The floor of a drone's battery box also carries its cargo. Datum: its centre, y to the rear.

- Five M5 cargo eyes at (0, 0) and (±126, ±78), 6 kg each; two 6 kg batteries on top. Full thrust multiplies this by 1.75.
- It hangs by M4 screws from posts at (±131, ±157) and from leg collars at (±186, ±85). A hard landing pulls each collar outward with about 0.7 kN.
- Walls 2 mm thick stand on it on tabs 20 mm wide and 2.3 mm long: sides at (±138, ±127.5), front at (±85, -164), removable door at (±85, 164).
- M3 fixings: wall brackets at (±148, 0), camera at (0, -48) and (0, -62). Camera cable: 10 mm grommet at (0, -30).
- A 25 mm strap goes round the batteries at y = 100; their sides are at x = ±113.
- Outdoors. 200 a year.

The floor works in two ways: as a panel under 42 kg, and as a tie between the legs. I choose 2.5 mm 7075 sheet, routed and anodised. It is also thicker than the 2.3 mm tabs, so they end inside it.

The main outline is 338 x 350 mm. Four ears, 24 mm wide, reach out to x = ±193 for the leg collars. In a hard landing an ear carries 0.7 kN over (24 - 4.5) x 2.5 = 49 mm², about 14 MPa.

Fixed walls stand in slots 2.2 mm wide. The door's slots are 2.6 mm, because it is tilted in and out. Two slots of 29 x 4 mm lie along the batteries' outer sides, so the strap runs straight up their sides. Fine slots need a 2 mm cutter; the rest is rounded for larger ones.

The part in CadQuery (millimetres):

```python
"""Box floor."""

import cadquery as cq

CLEAR = {3: 3.4, 4: 4.5, 5: 5.5}
BOX_X = 139
BOX_Y = 165
BOX_WALL = 2
FLOOR_THICK = 2.5
FLOOR_X, FLOOR_Y, FLOOR_EAR = 169, 175, (193, 12)
TAB = 20
TAB_AT = 85
POST = 12
BRACKET_HOLE = 9
EYES = [(0, 0), *((x, y) for x in (-126, 126) for y in (-78, 78))]
PACK = (104, 250, 112)
PACK_X = 61
STRAP_Y = 100
STRAP = (25, 1.5)
DOOR_SLOT = 2.6
CAMERA_Y = -55
CAMERA_HOLES = (-7, 7)
CAMERA_WAY_Y = -30
CAMERA_WAY_D = 10
STRUT_Y = 85
FLOOR_SCREW_X = 186
SIGNS = (-1, 1)
POSTS = [(sx * (BOX_X - BOX_WALL - POST / 2), sy * (BOX_Y - BOX_WALL - POST / 2)) for sy in SIGNS for sx in SIGNS]
FLOOR_SCREWS = [(sx * FLOOR_SCREW_X, sy * STRUT_Y) for sx in SIGNS for sy in SIGNS]


def round_corners(body, x, y, r):
    """Round the four upright edges at (+-x, +-y)."""
    return (
        body.edges("|Z")
        .filter(lambda e: abs(abs(e.Center().x) - x) < 0.01 and abs(abs(e.Center().y) - y) < 0.01)
        .fillet(r)
    )


ear, half = FLOOR_EAR
floor = (
    cq.Workplane("XY")
    .rect(2 * FLOOR_X, 2 * FLOOR_Y)
    .extrude(FLOOR_THICK)
    .pushPoints([(0, s * STRUT_Y) for s in SIGNS])
    .rect(2 * ear, 2 * half)
    .extrude(FLOOR_THICK)
)
for x, y, r in [
    (FLOOR_X, STRUT_Y - half, 8),
    (ear, STRUT_Y - half, 4),
    (ear, STRUT_Y + half, 4),
    (FLOOR_X, STRUT_Y + half, 12),
    (FLOOR_X, FLOOR_Y, 20),
]:
    floor = round_corners(floor, x, y, r)

wall_slot = (TAB + 6, BOX_WALL + 0.2)
result = (
    floor.faces(">Z")
    .workplane(origin=(0, 0, 0))
    .pushPoints([(sx * (BOX_X - BOX_WALL / 2), sy * TAB_AT * 1.5) for sx in SIGNS for sy in SIGNS])
    .slot2D(*wall_slot, 90)
    .cutThruAll()
    .pushPoints([(s * TAB_AT, BOX_WALL / 2 - BOX_Y) for s in SIGNS])
    .slot2D(*wall_slot)
    .cutThruAll()
    .pushPoints(POSTS + FLOOR_SCREWS)
    .hole(CLEAR[4])
    .pushPoints(EYES)
    .hole(CLEAR[5])
    .pushPoints([*((s * (BOX_X + BRACKET_HOLE), 0) for s in SIGNS), *((0, CAMERA_Y + y) for y in CAMERA_HOLES)])
    .hole(CLEAR[3])
    .pushPoints([(0, CAMERA_WAY_Y)])
    .hole(CAMERA_WAY_D)
    .pushPoints([(sx * (PACK_X + PACK[0] / 2 + 1), STRAP_Y) for sx in SIGNS])
    .slot2D(STRAP[0] + 4, 4, 90)
    .cutThruAll()
    .pushPoints([(s * TAB_AT, BOX_Y + 0.1 - DOOR_SLOT / 2) for s in SIGNS])  # for the door's tabs
    .slot2D(TAB + 4, DOOR_SLOT)
    .cutThruAll()
)
```
